Inside a robot's hollow lower arm two cables climb from the shoulder to the elbow, and both joints twist them. On the way they must be held, so that the twist of one joint doesn't add to that of the other.

The cables are 13 and 10 mm thick. Each is held by a rubber-lined clip with a 12 mm band and one M4 screw, and the clips need about 44 mm between their screws. The arm offers a flat pad, 24 mm wide and 58 mm long, in a space about 100 mm wide. Two M5 × 20 screws come in from outside through 16 mm of wall, 35 mm apart along the pad's middle.

No hand or spanner gets in there: the cables are pulled in with everything already attached. Forty a year.

Because nobody can hold a nut inside the arm, the plate carries all the threads itself. The clips are screwed to it on the bench, it goes in with the cables, and the two screws from outside then pull it onto the pad.

It is a flat piece of S235, 56 × 50 mm and 4 mm thick. The M5 screws have 20 − 16 = 4 mm left, which just fills the plate: five pitches, ample for holding cables. They stand 17.5 mm to either side of the middle, along the arm. The M4 threads stand 22 mm to either side across it, so the clips lie beside the pad's screws.

Across the arm the plate overhangs the pad by 16 mm on each side, and still has over 20 mm to each wall. Laser cutting suits such a flat shape; the threads are tapped in a jig and the plate is zinc-plated.

CAD program (build123d, mm):

```python
"""Trunk plate."""

from functools import cache
from build123d import *

LEAD_IN = 0.5  # chamfer on shaft ends, spigots and seats
PITCH = {3: 0.5, 4: 0.7, 5: 0.8, 6: 1, 8: 1.25, 10: 1.5, 12: 1.75, 16: 2, 20: 2.5}
TRUNK_PLATE = (56, 50, 4)
TRUNK_CLIP_Y = 22
ARM_BOSSES = ((255, -228), (290, -222), (385, -208), (415, -204))
TRUNK_PLATE_Z = (ARM_BOSSES[0][0] + ARM_BOSSES[1][0]) / 2
WAYS = {sign + name: Vector(*(float(sign + "1") * (k == i) for k in range(3))) for i, name in enumerate("XYZ") for sign in "+-"}
MACHINING = {}  # for each piece: its blank, and the list of what is drilled, tapped, bored and faced in it


def spots(way, level, points=((0, 0),), frame=Location()):
    """Places on a face that looks along way and lies at that level; points give the two other coordinates."""
    k = "XYZ".index(way[1])
    return [frame * Location(Plane((*p[:k], level, *p[k:]), (0, 1, 0) if k == 0 else (1, 0, 0), WAYS[way])) for p in points]


def profile(points, chamfer=LEAD_IN):
    """Half the section of a round piece from (diameter, z) points, with its square outer corners chamfered."""
    points = [Vector(d / 2, 0, z) for d, z in points]
    triples = list(zip(points[-1:] + points, points, points[1:] + points[:1]))
    sense = sum(p.cross(b).Y for _, p, b in triples)
    result = []
    for a, p, b in triples:
        u, v = (p - a).normalized(), (b - p).normalized()
        size = min(chamfer, 0.4 * (p - a).length, 0.4 * (b - p).length)
        result += [p - u * size, p + v * size] if size and p.X > 0 and abs(u.dot(v)) < 0.01 and u.cross(v).Y * sense > 0 else [p]
    return Face(Wire.make_polygon(result))


def stepped(outside, inside=None, chamfer=LEAD_IN):
    """A profile from lists [z, diameter, z, diameter, ..., z] of the steps outside and inside."""
    walk = lambda steps: [(steps[k], z) for k in range(1, len(steps), 2) for z in (steps[k - 1], steps[k + 1])]
    return profile(walk(outside) + walk(inside or [outside[0], 0, outside[-1]])[::-1], chamfer)


def machine(piece, kind, places, cutter, **sizes):
    if not hasattr(piece, "blank"):
        piece.blank, piece.cuts = piece.part, []
    piece.cuts += [dict(kind=kind, at=place, **sizes) for place in places]
    add([place * cutter for place in places], mode=Mode.SUBTRACT, clean=False)


def bit(steps, above):
    return Solid.revolve(stepped([above, *steps], chamfer=0), 360, Axis.Z)


def tap(piece, places, size, depth, through=False, pitch=None, above=1):
    """A thread, drawn at its major diameter; a blind one is drilled three pitches deeper, a through one is tapped two pitches past the wall."""
    pitch = pitch or PITCH[size]
    core = round(size - pitch + 0.001, 1)
    steps = [size, -depth - 2 * pitch, core, -depth - 4 * pitch] if through else [size, -depth, core, -depth - 3 * pitch]
    machine(piece, "tap", places, bit(steps, above), d=size, core=core, pitch=pitch, depth=depth, through=through, above=above)


def finished(piece):
    result = piece.part
    MACHINING[id(result)] = (getattr(piece, "blank", result), getattr(piece, "cuts", []))
    return result


def flat_sheet(size, holes, at=(0, 0)):
    """A flat plate; holes maps each diameter to its places."""
    with BuildPart() as plate:
        with BuildSketch():
            with Locations(at):
                RectangleRounded(*size[:2], 3)
            for diameter, points in holes.items():
                with Locations(*points):
                    Circle(diameter / 2, mode=Mode.SUBTRACT)
        extrude(amount=size[2])
    return plate.part


TRUNK_PLATE_SCREWS = [(0, z - TRUNK_PLATE_Z) for z, _ in ARM_BOSSES[:2]]


@cache
def make_trunk_plate():
    """Clipped to both cables before they are drawn into the lower arm, and then screwed fast from outside; it parts the twist of the shoulder from that of the elbow.
    x runs across the arm and y along it; the face at z = 0 lies on the pad."""
    thickness = TRUNK_PLATE[2]
    with BuildPart() as plate:
        add(flat_sheet(TRUNK_PLATE, {}))
        tap(plate, spots("+Z", thickness, TRUNK_PLATE_SCREWS), 5, thickness, through=True)
        tap(plate, spots("+Z", thickness, [(side * TRUNK_CLIP_Y, 0) for side in (-1, 1)]), 4, thickness, through=True)
    return finished(plate)


result = make_trunk_plate()
```
